Here is a small one: the ground rail of a 6 kg drone, two per aircraft, 200 a year. Measure from the middle of its length. A joint piece 44 mm long, bored 10.15 mm, is bonded round the middle and carries the leg. Push-on rubber caps, bored 9.7 mm and 20 mm long with a 3 mm end wall, go on both ends and are the only things to touch the ground.

The aircraft should stand on at least 250 mm over the caps so that it does not tip, and must fit a case 420 mm long. If it is set down on one end, that cap takes 29.4 N at its rim, 1.5 mm short of its outer end. Keep it light, and let our workshop cut a spare with a hand saw. It will see wet grass and grit.

The joint and caps call for 10 mm outside, which leaves length, wall and material. At 275 mm long, the rail measures 281 mm over its caps, above the 250 mm asked.

Set down on one end, the cap's rim bears 117 mm from the joint's edge: 29.4 x 117 = 3.4 N m. With a 1 mm wall the second moment of area is 290 mm⁴, so the stress is 59 MPa. Phenolic laminate tube takes roughly 80 MPa. That holds for standing, but a hard landing on one end is likely to break it.

A solid rod would drop the stress to 35 MPa at nearly three times the weight, about 29 g against 10 g. I keep the tube.

It is sawn from stock with plain ends and no holes, since bond and caps need none. A spare takes one cut.

CAD program (CadQuery, mm):

```python
"""Skid tube. Runs along z from one end at z = 0; the middle of its length is at z = 137.5."""

import cadquery as cq

SKID_D = 10
GEAR_WALL = 1
SKID_LEN = 275
d = SKID_D
wall = GEAR_WALL
length = SKID_LEN

# A plain tube
result = cq.Workplane("XY").circle(d / 2).circle(d / 2 - wall).extrude(length)
```
